- Holds one end of a roller's pin at the mouth of a telescopic boom.
- Mounts on a flat plate square to the boom. The pin's axis is 38 mm in front of that plate.
- Pin: Ø25 mm. Roller: Ø60 mm, 99 mm wide over its bushes, between two lugs whose inner faces are 100 mm apart.
- The roller axes lie 80 mm below and 81.5 mm above the boom's centre line.
- Plastic guides beside the sliding tube reach 45 mm above and below the centre line, in the same plane as the lugs.
- Above the upper roller, a cylinder's underside is 122 mm from the centre line.
- Worst load: 20 kN on one lug, square to the boom, when a dragged probe twists the tube.
- Four per boom: 240 a year, outdoors.

The load acts across the boom on a 38 mm lever, so the lug needs height more than thickness. It is a straight tongue, 50 mm high and 10 mm thick, with a round end about the pin.

At the foot, 20,000 × 38 / (10 × 50² / 6) = 182 MPa, about half the yield of S355. The pin presses with 20,000 / (25 × 10) = 80 MPa, and 12.5 mm of steel surrounds the reamed hole.

The 25 mm radius also fits the neighbours. The lower lug begins 55 mm from the centre line, 10 mm beyond the guides. The upper one ends at 106.5 mm, well under the cylinder.

Lugs are laser-cut, tumbled and welded to the plate. The pin holes are reamed in line after that, because welding would leave a pair slightly askew and the pin would bind. The laser therefore cuts the hole at 24 mm, as the program draws it, and leaves the reamer 0.5 mm all round; cut at the finished 25 mm, the hole would leave it nothing to true a skewed pair with. All four are alike.

CAD program (FreeCAD, mm):

```python
"""Roller lug, about the pin's axis: the plate is at x = -38, and y runs along the lug's height.

BOOM_TO, MOUTH_X and ROLLER_X are measured along the boom from its pivot.
"""

import FreeCAD as App
import Part
from FreeCAD import Vector

BOOM_TO = 1975
MOUTH_T = 12
MOUTH_X = BOOM_TO + 2 * MOUTH_T
ROLLER_X = 2037
ROLLER_LUG_T = 10
ROLLER_LUG_R = 25
PIN = 25
REAMING = 1  # left in the laser-cut hole, on its diameter; reamed to PIN in line after welding

plate_x = MOUTH_X - ROLLER_X
sides = Part.makePolygon([
    Vector(0, ROLLER_LUG_R, 0),
    Vector(plate_x, ROLLER_LUG_R, 0),
    Vector(plate_x, -ROLLER_LUG_R, 0),
    Vector(0, -ROLLER_LUG_R, 0),
])
nose = Part.Arc(
    Vector(0, -ROLLER_LUG_R, 0),
    Vector(ROLLER_LUG_R, 0, 0),
    Vector(0, ROLLER_LUG_R, 0),
).toShape()
profile = Part.Face(Part.Wire(sides.Edges + [nose]))

lug = profile.extrude(Vector(0, 0, ROLLER_LUG_T))
lug = lug.cut(Part.makeCylinder((PIN - REAMING) / 2, ROLLER_LUG_T))

result = lug
Part.show(result)
```
